- Hinge pin for a probe's gimbal; a pair on one line forms each of two axes. Swings up to 21° either way.
- Datum: outer face of the supporting wall. That wall is 5 mm thick and threaded M4.
- The swinging part starts 6 mm in. Its bore is 3.0 mm in aluminium, or 3.05 mm in plastic.
- On one axis the swinging wall is only 3.6 mm thick, and nothing may come through it.
- If the probe snags during a sweep, the pins of one axis take 73 N each across.
- Constantly wet with tap or sea water. It must come out with a simple driver.
- Total for a year: 80.

One turned piece can be both screw and bearing pin, which keeps the gimbal narrow. In constant water that means 316.

The M4 thread ends 5.9 mm in, 0.1 short of the swinging part, so tightening can't clamp it. From there a plain 2.96 mm journal runs on for 3 mm. It has 0.04 mm of play in the aluminium bore, enters it by 2.9 mm and stays inside a 3.6 mm wall. Even with 73 N acting at its tip, 3 mm from the thread, it bends at 73 × 3 / 2.55 = 86 MPa, which is low for 316.

Under the 7 mm head a neck of 3 mm diameter relieves the thread, so the head seats flat on the wall. A slot 1 mm wide and 1.2 deep takes a plain driver.

The part in CadQuery (millimetres):

```python
"""Pivot screw."""

import cadquery as cq

PIVOT_L, PIVOT_TIP, PIVOT_D, SLOT_HEAD = 5.9, 3, 2.96, (1, 1.2)


def turned(*profile):
    """Revolves a closed profile of (diameter, z) about Z."""
    return cq.Workplane("XZ").polyline([(d / 2, z) for d, z in profile]).close().revolve(360, (0, 0), (0, 1))


def make_pivot_screw():
    """M4 with a plain journal and a driver slot."""
    end = -PIVOT_L - PIVOT_TIP
    screw = turned((0, end), (PIVOT_D - 0.6, end), (PIVOT_D, end + 0.3), (PIVOT_D, -PIVOT_L), (3.4, -PIVOT_L), (4, 0.3 - PIVOT_L), (4, -1.2), (3, -1.2), (3, 0), (7, 0), (7, 2), (6, 2.5), (0, 2.5))
    slot = cq.Workplane("XY", origin=(0, 0, 2.5 - SLOT_HEAD[1])).rect(8, SLOT_HEAD[0]).extrude(SLOT_HEAD[1])
    return screw.cut(slot)


result = make_pivot_screw()
```
